We need the finger wheel that sets the depth of cut on a hand plane, 4,000 a year. The user turns it with a fingertip while holding the rear handle, often with sweaty hands.

It runs on a fixed steel stud with a 9/32-24 left-hand thread (7.14 mm). Datum is the face of the stud's collar, which the wheel touches at one end of its travel; at the other end it stands 10 mm off. The thread starts 1.9 mm from the datum and ends at 24.5 mm.

A fork straddles the wheel and follows it. Its two legs are 10.8 mm apart and 18 mm over their outsides, and end in rounds 7 mm across, level with the stud's axis. With the wheel against the collar, the rounds' centres are 5.6 mm from the datum. The fork resists with up to 200 N and swings about 14° from its middle position.

Brass suits this wheel: it runs on a steel thread without seizing and doesn't rust under a sweaty finger. It is a plain turned part.

The groove for the fork starts 2 mm from the inner face and is 7.2 mm wide, so the 7 mm rounds have 0.2 mm of play. Its floor is 10 mm across, which clears the legs and leaves 1.4 mm of brass over the thread. The walls are 17 mm across, enough to catch the rounds at axis height.

Driving 200 N takes about 200 × 3.2 mm × 0.23 = 0.15 N·m in the thread. The fork's rounds rub on the groove's wall about 7 mm from the axis, which adds 200 × 7 mm × 0.15 = 0.21 N·m. On a 31.5 mm rim the sum, 0.36 N·m, is roughly 23 N at the fingertip: a firm push when the fork resists most, which a smear of grease on thread and groove eases. The rim is 7 mm wide, with two shallow grooves that part it into three knurled bands for grip.

The outer face is dished 4 mm deep and 25 mm across. This leaves 15 mm of thread, about two diameters, in a wheel 19 mm long.

The model, in CadQuery:

```python
"""Depth wheel."""

import cadquery as cq

STUD_THREAD_D = 7.14  # 9/32-24 LH
EDGE_BREAK = 0.4
WHEEL_D = 31.5
WHEEL_L = 19
WHEEL_RIM = 7
HUB_D = 17
HUB_FILLET = 2
BAND_GROOVE, BAND_DEPTH = 0.8, 0.6
GROOVE_AT, GROOVE_W, GROOVE_D, DISH_D, DISH_DEPTH = 2, 7.2, 10, 25, 4


def band_grooves():
    band = (WHEEL_RIM - 2 * BAND_GROOVE) / 3
    return [WHEEL_L - WHEEL_RIM + band + k * (band + BAND_GROOVE) for k in range(2)]


def ring(outer_d, inner_d, z, width):
    """A ring about z, from z upwards."""
    return cq.Workplane("XY", origin=(0, 0, z)).circle(outer_d / 2).circle(inner_d / 2).extrude(width)


bore = STUD_THREAD_D / 2
rim_z = WHEEL_L - WHEEL_RIM

wheel = (
    cq.Workplane("XZ")
    .moveTo(bore, 0)
    .lineTo(HUB_D / 2 - EDGE_BREAK, 0)
    .lineTo(HUB_D / 2, EDGE_BREAK)
    .lineTo(HUB_D / 2, rim_z - HUB_FILLET)
    .tangentArcPoint((HUB_FILLET, HUB_FILLET))
    .lineTo(WHEEL_D / 2 - EDGE_BREAK, rim_z)
    .lineTo(WHEEL_D / 2, rim_z + EDGE_BREAK)
    .lineTo(WHEEL_D / 2, WHEEL_L - EDGE_BREAK)
    .lineTo(WHEEL_D / 2 - EDGE_BREAK, WHEEL_L)
    .lineTo(bore, WHEEL_L)
    .close()
    .revolve(360, (0, 0, 0), (0, 1, 0))
)

wheel = wheel.cut(ring(HUB_D + 2, GROOVE_D, GROOVE_AT, GROOVE_W))
for z in band_grooves():  # between three bands; their knurl is rolled on but not drawn
    wheel = wheel.cut(ring(WHEEL_D + 2, WHEEL_D - 2 * BAND_DEPTH, z, BAND_GROOVE))

dish = cq.Workplane("XY", origin=(0, 0, WHEEL_L)).circle(DISH_D / 2).extrude(-DISH_DEPTH)
result = wheel.cut(dish)
```
